- Keeps one coil of a 400 V motor off its iron tooth, and is the former on which the coil is wound beforehand.
- Datum: motor axis, with the tooth along x; z = 0 at mid-stack.
- Tooth: 10 mm wide, 50 mm long in z. Free length from x = 43 (pole shoe) to x = 54.5 (yoke). The wound part is pushed on from the yoke end.
- Neighbours: the same part on every tooth, twelve at 30°, with phase paper 0.25 mm thick between each two.
- Coil: 130 turns of 0.63 mm wire, laid in layers.
- A wiring board rests 10.7 mm beyond the rear of the stack.
- Winding temperature about 140 °C; cast in epoxy afterwards.
- 120,000 a year.

Every tenth of a millimetre here is taken from copper, so the part is a thin-walled bobbin. PPS-GF40 flows into such walls and stands 140 °C.

The wall beside the tooth is 0.85 mm, thinning to about 0.75 mm at the yoke end because the tunnel has 0.5° of draft. The tunnel is 10.1 mm wide at its tight end, leaving 0.05 mm a side. Its length is 50.6 mm, 0.3 mm more than the stack at each end: a stack made up of whole 0.5 mm sheets holds its length to about ±0.25 mm, and with only 0.05 mm at each end, one of 50.25 mm would be 0.15 mm too long to go in. In 50.6 mm it has 0.35 mm to spare. The core under the coil is 53.6 mm long, so that the end walls keep their thickness. The end walls are about 1.5 mm thick with 1.5 mm corners, so the wire is not bent sharply.

Two flanges, 1.1 mm thick at the parting line, leave 9.2 mm for the layers. They follow the slot's wedge, 22.7 mm wide at the shoe and 28.2 mm at the yoke, with 0.4 mm between neighbours. They reach 10.7 mm past the stack and so carry the wiring board.

The model, in CadQuery:

```python
"""Insulator. A bobbin for the tooth on the x axis; z = 0 is the middle of the stack."""

import math
import cadquery as cq

SHEET_T = 0.5
SHEETS = 100
STACK_L = SHEETS * SHEET_T
TEETH = 12
TOOTH_W = 10
SLOT_BACK = 54.5  # along the tooth
SHOE = 43  # underside of the pole shoe, along the tooth
INSULATOR_WALL = 0.85
INSULATOR_FLANGE = 1.1  # thick at the parting line
INSULATOR_H = 10.7  # of its flanges beyond the stack
INSULATOR_PLAY = 0.05
INSULATOR_END_PLAY = 0.3  # at each end of the stack, whose length varies by 0.25 either way
INSULATOR_GAP = 0.4  # between neighbours
INSULATOR_DRAFT = 0.5
COIL_CORNER = 1.5

HALF_PITCH = math.radians(180 / TEETH)
BOBBIN_R = (SHOE + INSULATOR_PLAY, SLOT_BACK - INSULATOR_PLAY)
COIL_R = (BOBBIN_R[0] + INSULATOR_FLANGE, BOBBIN_R[1] - INSULATOR_FLANGE)
TUNNEL = (TOOTH_W + 2 * INSULATOR_PLAY, STACK_L + 2 * INSULATOR_END_PLAY)
COIL_CORE = (TUNNEL[0] + 2 * INSULATOR_WALL, TUNNEL[1] + 2 * COIL_CORNER)
COIL_FLAT = COIL_CORE[0] / 2 - COIL_CORNER


def bobbin_tunnel():
    length = BOBBIN_R[1] - BOBBIN_R[0]
    growth = 2 * length * math.tan(math.radians(INSULATOR_DRAFT))
    return (
        cq.Workplane("YZ", origin=(BOBBIN_R[0], 0, 0))
        .rect(*TUNNEL)
        .workplane(offset=length)
        .rect(TUNNEL[0] + growth, TUNNEL[1] + growth)
        .loft(combine=True)
    )


def bobbin_flange(inner, draft):
    half, outer = inner * math.tan(HALF_PITCH) - INSULATOR_GAP / 2, inner + INSULATOR_FLANGE
    lean = half * math.tan(math.radians(draft))
    edge = [(inner + lean, half), (outer - lean, half)]
    section = (
        cq.Workplane("XY")
        .polyline([(inner, 0), *edge, (outer, 0), *[(x, -y) for x, y in edge[::-1]]])
        .close()
        .extrude(STACK_L, both=True)
    )
    return (
        cq.Workplane("YZ", origin=(inner, 0, 0))
        .rect(2 * half, STACK_L + 2 * INSULATOR_H)
        .extrude(INSULATOR_FLANGE)
        .edges("|X")
        .fillet(half - COIL_FLAT)
        .intersect(section)
    )


def bobbin_body(draft):
    core = (
        cq.Workplane("YZ", origin=(BOBBIN_R[0] + INSULATOR_FLANGE / 2, 0, 0))
        .rect(*COIL_CORE)
        .extrude(BOBBIN_R[1] - BOBBIN_R[0] - INSULATOR_FLANGE)
        .edges("|X")
        .fillet(COIL_CORNER)
    )
    return core.union(bobbin_flange(BOBBIN_R[0], draft)).union(bobbin_flange(COIL_R[1], draft))


result = bobbin_body(INSULATOR_DRAFT).cut(bobbin_tunnel())
```
